A guide robot wears a hollow plastic figure that is lowered over its chassis, and this part, one at the front and one at the back, ties the figure's hem to a horizontal locking rod. Measured from the floor and outward from the robot's centre, the hem is a 4 mm wall with its flat underside at 20 mm height, its inner edge at 216 mm, and two 5.5 mm holes at 227 mm, 11 mm to each side of the middle; the 8 mm rod runs outward at 162 mm height past a chassis upright whose outer face is at 203 mm, passes freely through the rear part and screws into the front one with an M6 thread. Between 140 and 144 mm height the chassis plate ends at 205 mm, in a notch 60 mm wide through which the part passes as the figure is lowered. A push at the figure's shoulder pulls up on the hem here with 125 N, the robot crosses 10 mm sills in dry rooms, and 1,000 are needed a year.

The part has to reach from under the hem up to the rod, so it is an L: a foot below the hem and a riser inside its edge. I cut it from 3 mm steel S235, bend it once and zinc-plate it. The riser's outer face is at 212 mm and the 3 mm inside bend ends at 215 mm, just clear of the hem's edge at 216 mm. The inner face at 209 mm leaves 6 mm to the chassis upright and 4 mm to the plate's edge, and the 40 mm width leaves 10 mm on each side in the notch.

The foot's underside is 17 mm above the floor, so a 10 mm sill passes. Its two holes take pressed-in M5 studs, with nuts inside the hem. One 8.7 mm hole in the riser serves both ends: at the front it takes an M6 press nut, and at the back the 8 mm rod slides through. One piece therefore does for both.

Lifting bends the foot over 16.5 mm. At the back the riser is free to tilt on the rod, so the foot bends most at the studs, whose holes leave 30 mm of its 40 mm width: 125 × 16.5 / 45 mm³ = 46 MPa, far below yield.

The model, in CadQuery:

```python
"""Lock tab."""

import cadquery as cq

HEM_Z = 20
LOCK_Z = 162
LOCK_FOOT_Y = 227
TAB_FOOT_PITCH = 22
BRACKET_T = 3
TAB_WIDTH = 40
HEM_STUD = (5, 16)
LOCK_Y = 209
LOCK_TOP = LOCK_Z + 14
LOCK_TOE_Y = 236
CLINCH = {4: (5.4, 7.9, 2), 6: (8.7, 11, 4)}  # shank, body, height

foot, riser = HEM_Z - BRACKET_T, LOCK_Y + BRACKET_T
section = [
    (LOCK_Y, foot),
    (LOCK_TOE_Y, foot),
    (LOCK_TOE_Y, HEM_Z),
    (riser, HEM_Z),
    (riser, LOCK_TOP),
    (LOCK_Y, LOCK_TOP),
]
tab = (
    cq.Workplane("YZ")
    .polyline(section)
    .close()
    .extrude(TAB_WIDTH / 2, both=True)
    .edges(cq.selectors.NearestToPointSelector((0, riser, HEM_Z)))
    .fillet(BRACKET_T)
    .edges("|X and <Y and <Z")
    .fillet(2 * BRACKET_T)
)
tab = (
    tab.copyWorkplane(cq.Workplane("XY", origin=(0, LOCK_FOOT_Y, HEM_Z)))
    .rarray(TAB_FOOT_PITCH, 1, 2, 1)
    .hole(HEM_STUD[0])
    .copyWorkplane(cq.Workplane("XZ", origin=(0, LOCK_Y, LOCK_Z)))
    .pushPoints([(0, 0)])
    .circle(CLINCH[6][0] / 2)
    .cutThruAll()
)

result = tab
```
